- Closes a mast 2,250 high behind its 12.7 mm front plate, and stiffens it against twist.
- Datum: mast axis and lower end. The front plate's back is 78.3 ahead of the axis; the foot ends 150 behind it. Side covers begin at x ±108.
- Torque: up to 5.5 kN m when the mast hits its end stop.
- A cable bundle enters from behind at height 1,215, through a 60 mm gland.
- On the right: two M12 × 1 switches at heights 168 and 1,868, 2 behind the axis; an M6 earth screw at 1,130, 10 ahead of it; a chain bracket's two M6 at 1,031 and 1,051, 48 behind; a cable tray's four M5 from 85 at 280, 50 behind.
- Switches and earth must be reached by hand from the left.
- One per machine, 60 a year.

Twist calls for a closed section. A channel 180 wide and 162 deep, welded to the front plate, encloses about 28,000 mm². Away from its openings, 5.5 kN m makes 5,500,000 / (2 × 28,000 × 7.94) = 12 MPa in the wall.

One folded S235 plate, 7.94 thick, gives three sides with two bends, so only the front edges need long seams. The inside bend radius is 12.7. The wall is also thick enough to be tapped for everything on the right side, which is done after welding.

Three hand holes, 140 high and 90 wide, are cut in the left leg opposite the two switches and the earth screw. Their corners have a 30 mm radius, and four M5 threads round each take a cover. The gland's 60 mm hole sits in the middle of the back.

CAD program (CadQuery, mm):

```python
"""Mast back, drawn lying down: y is the height from the lower end, and z runs forward from the rear face, which is 84 behind the mast axis."""

import cadquery as cq


def row(count, pitch, middle=0):
    return [middle + pitch * (k - (count - 1) / 2) for k in range(count)]


def grid(xs, ys):
    return [(x, y) for x in xs for y in ys]


def both(v, middle=0):
    return [middle - v, middle + v]


T8 = 7.94
T10 = 9.53
T13 = 12.7
T19 = 19.05
T25 = 25.4
FACED = 18.6  # T19 plate with one face ground flat, as the datum of its weldment
SEAT, RING_SEAT = 17.5, 16.5  # what is left of a T19 plate under a sunk seat: for a reducer or the mast, for the slewing ring
RING_SPOT = T19 - RING_SEAT
LIFT_DOWN, LIFT_UP = 775, 845  # the lift's travel down and up from CARRIAGE_Z
LIMIT_BEYOND = 5
HAND_HOLE = (140, 90)
HAND_HOLE_R = 30
HAND_SCREWS = grid(both(75), both(50))
RIB_H = 151
GLAND_D = 60
DRUM_Z = T25 + T10
DECK_Z = DRUM_Z + RIB_H
SLEW_H = 57
SLEW_Z = DECK_Z + RING_SEAT
TABLE_Z = SLEW_Z + SLEW_H - RING_SPOT
FOOT_Z = TABLE_Z + SEAT
MAST_Z, MAST_H = FOOT_Z + FACED, 2250
FACE_Y = -91
FACE_BACK = FACE_Y + T13
BACK_W, BACK_Y, BACK_BEND = 180, 84, 12.7
BACK_DEPTH = BACK_Y - FACE_BACK
CARRIAGE_Z = MAST_Z + 958
CHAIN_ANCHOR_Z = 1296
ANCHOR_HOLES = grid([48], [28, 48])  # y, height above the anchor
TRAY_MIDDLE = 505
TRAY_SCREW_Y = 50
TRAY_HOLES = row(4, 280)
MAST_ENTRY = 1215
LIMIT_Y = 2
DOG_L = 70
LIMIT_HEIGHTS = [CARRIAGE_Z - T10 - MAST_Z + v for v in (-LIFT_DOWN - LIMIT_BEYOND, DOG_L + LIFT_UP + LIMIT_BEYOND)]
TIE_HEIGHT = MAST_ENTRY - 85
MAST_HAND_Y, MAST_HAND_HEIGHTS = -10, [*LIMIT_HEIGHTS, TIE_HEIGHT]  # in the left leg, across from the switches and the earth screw


def blind(body, plane, places, d, depth):
    return body.copyWorkplane(plane).pushPoints(places).circle(d / 2).cutBlind(depth)


def trough(width, depth, radius):
    """A bar as long as the mast, with its two lower edges rounded."""
    return (
        cq.Workplane("XY")
        .box(width, MAST_H, depth, centered=(True, False, False))
        .edges("|Y and <Z")
        .fillet(radius)
    )


def on_leg(y, height):
    """A place on the side of the mast channel's legs, in the YZ plane."""
    return (height, BACK_Y - y)


BACK_TRAY_HOLES = [on_leg(TRAY_SCREW_Y, TRAY_MIDDLE + y) for y in TRAY_HOLES]
BACK_ANCHOR_HOLES = [on_leg(y, CHAIN_ANCHOR_Z - MAST_Z + h) for y, h in ANCHOR_HOLES]
BACK_LIMIT_HOLES = [on_leg(LIMIT_Y, h) for h in LIMIT_HEIGHTS]
BACK_EARTH_HOLE = on_leg(MAST_HAND_Y, TIE_HEIGHT)
BACK_HAND_HOLES = [on_leg(MAST_HAND_Y, h) for h in MAST_HAND_HEIGHTS]
BACK_COVER_HOLES = [(y + dy, z + dz) for y, z in BACK_HAND_HOLES for dy, dz in HAND_SCREWS]

right_leg = cq.Workplane("YZ", origin=(BACK_W / 2, 0, 0))
left_leg = cq.Workplane("YZ", origin=(-BACK_W / 2, 0, 0))

hand_holes = (
    cq.Workplane("YZ", origin=(-BACK_W / 2, 0, 0))
    .pushPoints(BACK_HAND_HOLES)
    .rect(*HAND_HOLE)
    .extrude(T8)
    .edges("|X")
    .fillet(HAND_HOLE_R)
)

channel = trough(BACK_W, BACK_DEPTH, BACK_BEND + T8).cut(
    trough(BACK_W - 2 * T8, BACK_DEPTH, BACK_BEND).translate((0, 0, T8))
)
channel = blind(channel, cq.Workplane("XY"), [(0, MAST_ENTRY)], GLAND_D, T8)
channel = channel.cut(hand_holes)
channel = blind(channel, right_leg, [*BACK_ANCHOR_HOLES, BACK_EARTH_HOLE], 6, -T8)
channel = blind(channel, right_leg, BACK_LIMIT_HOLES, 12, -T8)
channel = blind(channel, right_leg, BACK_TRAY_HOLES, 5, -T8)
channel = blind(channel, left_leg, BACK_COVER_HOLES, 5, T8)

result = channel
```
